Seven electrical units and a circuit board, about 1.6 kg in all, ride above a vehicle's battery on this part, which must lift out through a 340 x 380 mm opening. From its centre, in x/y, four rubber mounts with M4 threads stand at ±135/±105; units with two M4 screws each, in line along x, sit at -80/88 and 45/50 (72 mm apart), 5/88 and 85/88 (62 mm), -65/10 (112 mm), and 70/10 and 70/-80 (102 mm); the board's four M3 screws form a 120 x 66 mm rectangle round -62/-78. Battery plugs leave 290 mm free across y, there is 8 mm below for fastenings, the converter at -65/10 gives off about 25 W, and 40 are needed a year inside a closed hull.

The plate carries little weight but has to come out whole, with its units wired. I use flat 5052 sheet, 3 mm thick, cut by laser. It weighs about 0.6 kg and spreads the converter's heat better than steel would.

The 290 x 250 mm outline puts its edges 10 mm outside the mounts' centres along x. It leaves 20 mm to the battery plugs on each side, and passes the opening with 50 mm to spare one way and 130 mm the other. The corners are rounded to 8 mm.

The units take fourteen pressed-in M4 nuts in 5.4 mm holes, and the board four pressed-in M3 standoffs in 4.2 mm holes. Every screw then goes in from above, with no spanner in the 8 mm gap underneath. The mounts get plain 4.5 mm holes. The sheet is deburred and left bare, since it stays dry.

CAD program (build123d, mm):

```python
"""Electronics plate."""

from build123d import *

GAUGE = 3
CLEAR = {3: 3.4, 4: 4.5, 5: 5.5, 6: 6.6, 8: 9}  # ISO 273 medium; tapped holes are drawn at the thread's size
CLINCH_HOLE = {3: 4.2, 4: 5.4, 6: 8.7}  # self-clinching nuts
BATTERY_L = 234
BATTERY_GAP = 3
MOUNT_Y = 105
LEDGE_X = BATTERY_L / 2 + BATTERY_GAP + 15
SHELF_L = 290
SHELF_W = 250
BOARD_PITCH = (120, 66)
MODULES = {"Fuse block": (90, 50, 34), "Reserve pack": (100, 44, 34), "Contactor": (50, 44, 56), "Precharge unit": (60, 28, 20), "Drive fuses": (60, 44, 34),
           "Converter": (100, 60, 34), "Safety relay": (90, 46, 60), "Network switch": (90, 60, 26), "Motor controller": (150, 80, 30), "Brake chopper": (150, 60, 24)}
EAR = 6
UP = (0, 0, 1)
SIDES = (-1, 1)
UNDER = (Align.CENTER, Align.CENTER, Align.MAX)


def spots(place, points, z=0):
    return [place * Pos(x, y, z) for x, y in points]


def corners(length, width):
    return [(a * length / 2, b * width / 2) for a in SIDES for b in SIDES]


def pair(pitch):
    return [(s * pitch / 2, 0) for s in SIDES]


def drill(places, d, depth):
    """Holes that go in along -z of each place."""
    with Locations(*places):
        Cylinder(d / 2, depth, align=UNDER, mode=Mode.SUBTRACT)


def rounded(length, width, radius):
    with BuildSketch() as sketch:
        RectangleRounded(length, width, radius)
    return sketch.sketch


def outline(points):
    with BuildSketch() as sketch:
        Polygon(*points, align=None)
    return sketch.sketch


def block(length, width, z0, z1, radius=0, at=(0, 0), mode=Mode.ADD):
    face = rounded(length, width, radius) if radius else outline([(a * length / 2, b * width / 2) for a, b in ((-1, -1), (1, -1), (1, 1), (-1, 1))])
    extrude(Pos(*at, z0) * face, amount=z1 - z0, dir=UP, mode=mode)


HERE = Location()
SHELF_PLAN = {"Drive fuses": [(-80, 88)], "Contactor": [(85, 88), (5, 88)], "Precharge unit": [(45, 50)], "Converter": [(-65, 10)], "Safety relay": [(70, 10)], "Network switch": [(70, -80)]}
BOARD_AT = (-62, -78)


def ears(name):
    return pair(MODULES[name][0] + 2 * EAR)


MODULE_SCREWS = [p for name, plan in SHELF_PLAN.items() for at in plan for p in spots(Pos(at), ears(name))]

with BuildPart() as plate:
    block(SHELF_L, SHELF_W, -GAUGE, 0, 8)
    drill(spots(HERE, corners(2 * LEDGE_X, 2 * MOUNT_Y)), CLEAR[4], GAUGE)
    drill(MODULE_SCREWS, CLINCH_HOLE[4], GAUGE)
    drill(spots(Pos(BOARD_AT), corners(*BOARD_PITCH)), CLINCH_HOLE[3], GAUGE)

result = plate.part
```
